A gripper has three arms at 120°, covered by one stainless plate. Design the flat seal beneath that plate. It keeps coolant out and up to 0.5 bar of purge air in.

All sizes are from the gripper's axis. The plate's arms are 35.2 mm wide and reach 62, with R4 tips and R16 where they meet. Under it, each arm has an open jaw channel, 21.6 wide over its edge chamfers, and the channel runs on into a pocket in the end cap to 57.4, with R4.2 corners. Jaw seals slide in there and wipe the plate's underside, so the gasket mustn't reach in. They need the plate 0.4 mm above the arms.

M2.5 screws pass at 33.6 and 58.1 along each arm, 14 either side of its middle, and three more at 18 between the arms. One gasket per gripper, 1,200 a year.

I start from the gap. The plate has to sit 0.4 mm above the arms, so 0.5 mm nitrile sheet pressed by a fifth gives the height and the seal together.

Its outside follows the plate, so no edge stands out to be torn. Its inside follows channels and cap pockets at 21.6 mm, clear of the sliding seals. That leaves strips 6.8 mm wide along each arm. The 3.4 mm screw holes in them leave webs of 1.5 mm inside and 1.9 mm outside. Those are too narrow for a steel-rule die, so the sheet is laser-cut.

One piece for all three arms has no joints, and it bridges the gap between each arm and its cap. Nothing hard limits the squeeze, so the screws have to be tightened evenly.

CAD program (CadQuery, mm):

```python
"""Plate gasket."""

from math import cos, hypot, radians, sin, tan
import cadquery as cq

ARMS = (90, 210, 330)
LEDGES = (270, 150, 30)
CLEARANCE = {2.5: 3.4, 3: 3.4, 4: 4.5, 5: 5.5, 8: 8.4}
ARM_END = 52.4
CORNER_R = 4
REACH, CAP_W = 62, 35.2
GASKET_T = 0.5
CAP_POCKET_W = 21.6
CAP_POCKET_DEPTH = 5
CAP_POCKET_R = 4.2
PLATE_CROTCH_R = 16
PLATE_THREAD = 2.5
TIP_SCREW_X, MID_SCREW_X, PLATE_SCREW_Y, INNER_SCREW_R = 58.1, 33.6, 14, 18


def polar(angle, out, across=0):
    """The point that lies `out` along the direction `angle` and `across` to its left."""
    c, s = cos(radians(angle)), sin(radians(angle))
    return (out * c - across * s, out * s + across * c)


TIP_SCREWS = [polar(arm, TIP_SCREW_X, side * PLATE_SCREW_Y) for arm in ARMS for side in (-1, 1)]
HOUSING_SCREWS = [polar(arm, MID_SCREW_X, side * PLATE_SCREW_Y) for arm in ARMS for side in (-1, 1)]
HOUSING_SCREWS += [polar(ledge, INNER_SCREW_R) for ledge in LEDGES]
PLATE_SCREWS = HOUSING_SCREWS + TIP_SCREWS


def star(length, width, tip_r, crotch_r):
    """Three arms at 120 degrees, rounded at their tips and where they meet."""
    crotch = width / 2 / tan(radians(60))
    points = [polar(arm, x, y) for arm in ARMS
              for x, y in ((length, -width / 2), (length, width / 2), (crotch, width / 2))]

    def at_tip(edge):
        return hypot(edge.Center().x, edge.Center().y) > length / 2

    return (
        cq.Workplane("XY")
        .polyline(points).close()
        .extrude(GASKET_T)
        .edges("|Z").filter(at_tip).fillet(tip_r)
        .edges("|Z").filter(lambda edge: not at_tip(edge)).fillet(crotch_r)
    )


def plate_outline():
    return star(REACH, CAP_W, CORNER_R, PLATE_CROTCH_R)


gasket = (
    plate_outline()
    .cut(star(ARM_END + CAP_POCKET_DEPTH, CAP_POCKET_W, CAP_POCKET_R, CAP_POCKET_R))
    .faces(">Z").workplane(origin=(0, 0, 0))
    .pushPoints(PLATE_SCREWS)
    .hole(CLEARANCE[PLATE_THREAD])
)

result = gasket
```
